- Closes the left end of a machine's electrical cabinet and carries its cooling fan.
- Datum: the cabinet's front face and underside.
- It is enclosed by a 2 mm wrap of floor, front and top, bent at 2 mm inside radius. The wrap is 245 mm deep. Its top rises from 603 mm at the front to 657 mm at 212 mm depth, then runs level.
- The wrap's left edge, seen from the front, is upright to 295 mm, leans out by 95 mm up to 385 mm, then is upright again, in line with the machine's housing.
- Fan: 120 mm square, 114 mm throat, screw holes on a 105 mm square, inside the wall, centred 123 mm deep and 131 mm up. A hatch outside uses the same four holes.
- Dusty air; people lean on the cabinet.
- 150 a year.

The wall has to follow a stepped edge, and I make it from one sheet with two bends rather than three plates with seams between them. The steps then line up with the housing without grinding. It is 2 mm DC01, the same gauge as the wrap it is welded into, so neither burns through before the other.

The outline is the inside of the wrap, with 2 mm corners where the wrap is bent, and it stays open at the back.

The fan sits low, over the straight lower part, where the wall is flat. Its opening is 112 mm, just under the 114 mm throat, so the fan's frame lands on metal all round. Four 4.5 mm holes take the M4 screws that hold fan and hatch together. Cut edges are broken by 0.3 mm for the hands that reach in.

The part in FreeCAD (millimetres):

```python
"""Left cabinet side.

x is measured from the machine's middle, y from the cabinet's front face to the rear,
and z from the floor, which lies 175 below the cabinet's underside.
"""

import math

import FreeCAD as App
import Part
from FreeCAD import Vector

X, Y = Vector(1, 0, 0), Vector(0, 1, 0)
SIDES = (-1, 1)  # left, right
CLEAR = {3: 3.4, 4: 4.5, 5: 5.5, 6: 6.6, 8: 9}
SHEET = 2
EDGE_BREAK, OPENING = 0.3, 11  # on the cut edges of sheets that a hand meets, and in holes from this size
HALF_WIDTH = 925
FRAME_OUT = 830
FRAME_FRONT = 245
HOUSING_KNEE = 560
HOUSING_BOTTOM = 470
CABINET_Z, CABINET_BROW, CABINET_FLAT = (175, 832), 778, 212
HATCH_Y = 123
HATCH_Z = 306
FAN_PITCH = 105


def outline(corners):
    """A flat face; each corner is a point and its radius."""
    points = [p for p, r in corners]
    bends = []
    for i, (p, r) in enumerate(corners):
        if not r:
            bends.append((p,))
            continue
        u = (points[i - 1] - p).normalize()
        v = (points[(i + 1) % len(points)] - p).normalize()
        half = u.getAngle(v) / 2
        reach = r / math.tan(half)
        middle = p + (u + v).normalize() * (r / math.sin(half) - r)
        bends.append((p + u * reach, middle, p + v * reach))
    edges = []
    for bend, following in zip(bends, bends[1:] + bends[:1]):
        if len(bend) == 3:
            edges.append(Part.Arc(*bend).toShape())
        edges.append(Part.LineSegment(bend[-1], following[0]).toShape())
    return Part.Face(Part.Wire(edges))


def inset(line, t):
    """An open line moved by t to its left."""
    normals = []
    for a, b in zip(line, line[1:]):
        d = Vector(b[0] - a[0], b[1] - a[1], 0).normalize()
        normals.append(Vector(-d.y, d.x, 0))
    pairs = zip([normals[0]] + normals, normals + [normals[-1]])
    moved = [Vector(p[0], p[1], 0) + (m + n) * (t / (1 + m.dot(n))) for p, (m, n) in zip(line, pairs)]
    return [(p.x, p.y) for p in moved]


def folded(depth, line, t):
    """Sheet of thickness t that lies to the left of the line in (x, z), bent at an inner radius of t."""
    other = inset(line, t)
    turns = [(b[0] - a[0]) * (c[1] - b[1]) - (b[1] - a[1]) * (c[0] - b[0]) for a, b, c in zip(line, line[1:], line[2:])]
    radii = [(0, 0)] + [(2 * t, t) if turn > 0 else (t, 2 * t) for turn in turns] + [(0, 0)]
    corners = [(Vector(x, 0, z), r[0]) for (x, z), r in zip(line, radii)]
    corners += [(Vector(x, 0, z), r[1]) for (x, z), r in zip(other, radii)][::-1]
    return outline(corners).extrude(Y * depth)


def hole(y, z, d):
    """A cutter through the sheet's lower part."""
    return Part.makeCylinder(d / 2, SHEET + 2, Vector(-FRAME_OUT - 1, y, z), X)


def is_rim(edge):
    """True on the sheet's outline and openings; screw holes stay square."""
    if abs(edge.Length - SHEET) < 0.001:  # across the sheet's thickness
        return False
    if abs(edge.Length - (FRAME_FRONT - SHEET)) < 0.001:  # where a bend runs into a flat
        return False
    return not (len(edge.Vertexes) == 1 and 2 * edge.Curve.Radius < OPENING)


def grid(pitch_u, pitch_v, u=0, v=0):
    return [(u + a * pitch_u / 2, v + b * pitch_v / 2) for a in SIDES for b in SIDES]


SHELL_LINE = [(FRAME_FRONT, CABINET_Z[1]), (CABINET_FLAT, CABINET_Z[1]), (0, CABINET_BROW), (0, CABINET_Z[0]), (FRAME_FRONT, CABINET_Z[0])]
SIDE_LINE = [(-HALF_WIDTH, CABINET_Z[1]), (-HALF_WIDTH, HOUSING_KNEE), (-FRAME_OUT, HOUSING_BOTTOM), (-FRAME_OUT, CABINET_Z[0])]
HATCH_SCREWS = grid(FAN_PITCH, FAN_PITCH, HATCH_Y, HATCH_Z)

wall = folded(FRAME_FRONT, SIDE_LINE, SHEET)

inside = [Vector(-HALF_WIDTH - SHEET, y, z) for y, z in inset(SHELL_LINE, SHEET)]
room = outline(list(zip(inside, (0, SHEET, SHEET, SHEET, 0)))).extrude(X * HALF_WIDTH)
wall = wall.common(room)

wall = wall.cut([hole(y, z, CLEAR[4]) for y, z in HATCH_SCREWS] + [hole(HATCH_Y, HATCH_Z, FAN_PITCH + 7)])
wall = wall.makeChamfer(EDGE_BREAK, [e for e in wall.Edges if is_rim(e)])

result = wall
Part.show(result)
```
